The holding brake of a robot joint clamps a loose disc, and this hub passes the disc's torque, 10.8 N m, to the motor shaft. The shaft is 58 mm with a 6 mm key that stands 1.5 proud. There are 9 mm of length between the rotor hub in front and a retaining ring behind. The disc has a steel core 1.5 thick with a 64.3 mm square hole, its corners cut off at 71 diameter, and has to float along the hub. The brake's plates round it have 72 mm bores. The whole brake comes on from the rear, blind, with its coil powered so that the disc is free, while the shaft is turned by hand. It runs dry at up to 2,000 r/min. Quantity: 400 a year.

The disc's hole calls for a 64 mm square with its corners turned to 70, which leaves 0.3 of play to slide and 1 mm a side inside the plates.

With that play the disc bears near the ends of the flats, 14 mm from their middles. If all four share, each takes 10.8 / (4 × 0.014) = 190 N. C45 carries that on a 1.5 mm edge without hardening.

The keyway's place matters more. Its top reaches 30.7 mm from the axis. Under a flat, 32 mm out, only 1.3 mm would remain; in a corner, 35 mm out, there are 4.3. So the keyway lies in a corner.

The hub is turned, squared on the mill and broached. The outer edges at the rear end have a 1 mm chamfer, so the disc finds the square as the shaft is turned. The length is the full 9, which lets rotor hub and retaining ring hold it without a screw.

The part in CadQuery (millimetres):

```python
"""Brake hub, built in its place along the shaft: its front end, against the rotor hub, lies at z = 100.5, and z runs rearward."""

import cadquery as cq

SEAM = 0.3
LEAD = 0.6
ROTOR_SEAT = 58
KEY_W = 6
KEY_H = 4
KEY_SUNK = 2.5
KEYWAY_TOP = ROTOR_SEAT / 2 + KEY_H - KEY_SUNK + 0.2
HUB_AF = 64
HUB_D = 70
HUB_L = 9
Z_HUB = 100.5
HUB_LEAD = 1
HUB_CORNER = 45  # the keyway lies in a corner of the square

FRONT = (0, 0, Z_HUB)

square = (
    cq.Workplane("XY", origin=FRONT)
    .transformed(rotate=(0, 0, HUB_CORNER))
    .rect(HUB_AF, HUB_AF)
    .extrude(HUB_L)
    .faces(">Z")
    .edges()
    .chamfer(HUB_LEAD)
)

keyway = cq.Workplane("XY", origin=FRONT).box(
    KEYWAY_TOP, KEY_W, HUB_L, centered=(False, True, False)
)

hub = (
    cq.Workplane("XY", origin=FRONT)
    .circle(HUB_D / 2)
    .extrude(HUB_L)
    .faces("<Z")
    .edges()
    .chamfer(LEAD)
    .faces(">Z")
    .edges()
    .chamfer(HUB_LEAD)
    .faces(">Z")
    .workplane()
    .hole(ROTOR_SEAT)
    .edges("%CIRCLE")
    .edges(cq.selectors.RadiusNthSelector(0))
    .chamfer(SEAM)
    .intersect(square)
    .cut(keyway)
)

result = hub
```
